Joins a gearmotor to the housing of a screw-driven finger, and anchors the spring that opens the finger. Datum: drive axis, z = 0 on the housing's end face, motor toward -z, y toward the back of the hand.

- Motor: 10 mm diameter, M6 x 0.5 nose 3 mm long, seated over a shim.
- Housing: 14 x 15 mm face, from y = -8 to y = 7, with the corner beyond x = -3.65 and y = 3.6 cut away for the spring, 9 mm bore, M2 threads at x, y = (5, 5) and (-5, -5).
- A thrust bearing, 9 mm across, must rest at z = +1.
- Spring: 3.7 mm across, hooked at x = -6, y = 7, z = -15, running from there toward +z past the housing; up to about 6 N. Its hook sits on the neck of a 2 x 10 mm grooved pin, 8.6 mm from the pin's far end.
- Thrust away from the housing: 190 N in work, 760 N in a rare pull.
- 400 a year.

Motor seat, bearing seat and spring anchor must keep their places to one another, so they are milled as one piece of 6061.

The plate is 2 mm thick. An 8.96 mm spigot, 1 mm high, centres it in the housing and carries the bearing. The motor's nose screws into an M6 x 0.5 hole through both. On the spring's side the plate is cut back to y = 3.6, so the coils pass.

An arm 6 mm wide, 3.4 mm thick and 17 mm long runs back along the motor, 0.3 mm clear of it. The grooved pin is pressed across it and holds the hook 2.6 mm from its flank.

The thrust tries to lift the flange off. At 760 N each M2 screw takes 380 N, or 184 MPa on 2.07 mm². The plate across the motor's hole is the weak section, and a proof pull must confirm it.

The model, in CadQuery:

```python
"""Motor flange."""

import cadquery as cq

LEAD_IN = 0.3
DRIVE_HALF, FLANGE_T, FLANGE_SPIGOT, FLANGE_SCREWS = 7, 2, 1, [(5, 5), (-5, -5)]
MOTOR_NOSE = 6
THRUST_D = 9
DOWEL_D = 2
RETURN_X = -6
RETURN_ANCHOR = (7, -15)
RETURN_NECK = 8.6
ARM, ARM_L, SPRING_NOTCH = (-3.4, 5.3, RETURN_X + RETURN_NECK, 8.7), 17, (3.6, 2.1)  # the arm lies along the motor's back: its section and reach; floor and radius of the spring's way beside it

FLANGE_PILOT = THRUST_D - 0.04
FLANGE_RIM = [
    (-DRIVE_HALF, -DRIVE_HALF),
    (DRIVE_HALF, -DRIVE_HALF),
    (DRIVE_HALF, ARM[3]),
    (ARM[0], ARM[3]),
    (ARM[0], SPRING_NOTCH[0]),
    (-DRIVE_HALF, SPRING_NOTCH[0]),
]

plate = (
    cq.Workplane("XY")
    .polyline(FLANGE_RIM)
    .close()
    .extrude(-FLANGE_T)
    .edges("|Z and (<X or <Y)")
    .fillet(1)
    .edges("|Z and >X and >Y")
    .fillet(2.5)
    .edges(cq.selectors.NearestToPointSelector((ARM[0], SPRING_NOTCH[0], -FLANGE_T / 2)))
    .fillet(SPRING_NOTCH[1])
)

spigot = (
    cq.Workplane("XY")
    .circle(FLANGE_PILOT / 2)
    .extrude(FLANGE_SPIGOT)
    .faces(">Z")
    .edges()
    .chamfer(LEAD_IN)
)

flange = (
    plate.union(spigot)
    .copyWorkplane(cq.Workplane("XY", origin=(0, 0, FLANGE_SPIGOT)))
    .hole(MOTOR_NOSE)  # M6 x 0.5 for the gearhead's nose
    .copyWorkplane(cq.Workplane("XY"))
    .pushPoints(FLANGE_SCREWS)
    .hole(2.2)
)

arm = (
    cq.Workplane("XY")
    .box(ARM[2] - ARM[0], ARM[3] - ARM[1], ARM_L, centered=False)
    .translate((ARM[0], ARM[1], -ARM_L))
)

anchor = cq.Plane(origin=(ARM[0], *RETURN_ANCHOR), xDir=(0, 1, 0), normal=(-1, 0, 0))

result = (
    flange.union(arm)
    .copyWorkplane(cq.Workplane(anchor))
    .cskHole(DOWEL_D, DOWEL_D + LEAD_IN, 90)
)
```
